- First gear in the drive that spins a welding robot's tool flange. It is carried by a small servo motor.
- Everything is measured from the motor's mounting face, along its shaft.
- The shaft is 24 mm in diameter from a shoulder at 8 to its end at 46, where it has an M8 thread. An 8 mm wide key, 3 mm proud, lies from 11 to 43.
- It meshes with a 50-tooth wheel of module 2, which lies from 32 to 48, at 90 mm centres.
- On assembly it passes a 92 mm opening with the motor. In place, a ledge of the housing and the rim of the next wheel face the edge of its rim at 54. That wheel reaches to 28 mm from this gear's axis; the space before its middle is free.
- It carries 12 N m, 20 N m at peak, in both directions at up to 4,000 rpm, in grease.
- Needed: 1,000 a year.

At 90 mm centres and module 2, a 50-tooth wheel calls for 40 teeth here. That makes the tips 84 mm across, which still passes the 92 mm opening with 4 mm all round.

The peak tooth force is only 20 / 0.040 = 500 N, but the gear reverses all day and can't be reached without taking the motor out. So it gets hard flanks: 16MnCr5, hobbed, case-hardened, and ground in the bore and on the teeth.

An 18 mm rim from 31 to 49 covers the wheel with 1 mm to spare on each side, and stays 5 mm off the ledge and the next wheel. A 42 mm hub, 23 mm long, fills the space back to the shaft's shoulder and leaves 5.7 mm over the keyway.

The far face stands 3 mm beyond the shaft, so that an end screw and washer pull the gear tight. The rim stays a solid disc, which saves a turning step.

CAD program (FreeCAD, mm):

```python
"""J6 pinion. z = 0 is the hub's end on the shaft's shoulder, 8 mm from the motor's mounting face; z points away from the motor."""

import math
import FreeCAD as App
import Part
from FreeCAD import Vector

LEAD_IN = 0.5


def polar(radius, angle):
    return Vector(radius * math.cos(angle), radius * math.sin(angle), 0)


# A spur gear: its rim, the hub (diameter, length) before it, its bore, and its keyway (width, depth).
module, teeth, width = 2, 40, 18
bore = (24, 41)
keyway = (8, 3.3)
before = (42, 23)

BACKLASH = 0.06
PRESSURE_ANGLE = math.radians(20)


def toothed(module, teeth, backlash=BACKLASH, addendum=1):
    """An involute gear's outline, with the root that a hob leaves. A tooth lies on +x."""
    pitch = module * teeth / 2
    base, nose = pitch * math.cos(PRESSURE_ANGLE), 0.38 * module
    involute = lambda r: math.tan(math.acos(base / r)) - math.acos(base / r)
    half = math.pi * module / 4 - backlash / 2
    sunk = 1.25 * module - nose
    aside = half + sunk * math.tan(PRESSURE_ANGLE) + nose / math.cos(PRESSURE_ANGLE)
    flank = []
    for slope in (math.pi / 2, math.pi / 4, PRESSURE_ANGLE):
        roll = sunk / math.tan(slope)
        u, v = pitch - sunk - nose * math.sin(slope), -roll - nose * math.cos(slope)
        flank.append((math.hypot(u, v), math.atan2(v, u) + (aside + roll) / pitch))
    flank += [(r, half / pitch + involute(pitch) - involute(r)) for r in (pitch, pitch + addendum * module)]
    tooth = [(r, -a) for r, a in flank] + flank[::-1]
    p = [polar(r, a + 2 * math.pi * k / teeth) for k in range(teeth) for r, a in tooth]
    p.append(p[0])
    edges = []
    for n in range(0, len(tooth) * teeth, len(tooth)):
        for k in (0, 5):
            edges += [
                Part.Arc(*p[n + k:n + k + 3]).toShape(),
                Part.Arc(*p[n + k + 2:n + k + 5]).toShape(),
                Part.LineSegment(p[n + k + 4], p[n + k + 5]).toShape(),
            ]
    return Part.Wire(edges)


rim_z = before[1]
rim = Part.Face(toothed(module, teeth))
rim.translate(Vector(0, 0, rim_z))
piece = rim.extrude(Vector(0, 0, width))
piece = piece.fuse(Part.makeCylinder(before[0] / 2, rim_z))
piece = piece.cut(Part.makeCylinder(bore[0] / 2, bore[1])).removeSplitter()

# lead-ins on the hub's free end and both ends of the bore
rounds = [e for e in piece.Edges if len(e.Vertexes) == 1 and abs(e.CenterOfMass.z - rim_z) > 0.001]
piece = piece.makeChamfer(LEAD_IN, rounds)

key_width, key_depth = keyway
slot = Part.makeBox(bore[0] / 2 + key_depth, key_width, bore[1], Vector(0, -key_width / 2, 0))

result = piece.cut(slot).removeSplitter()
Part.show(result)
```
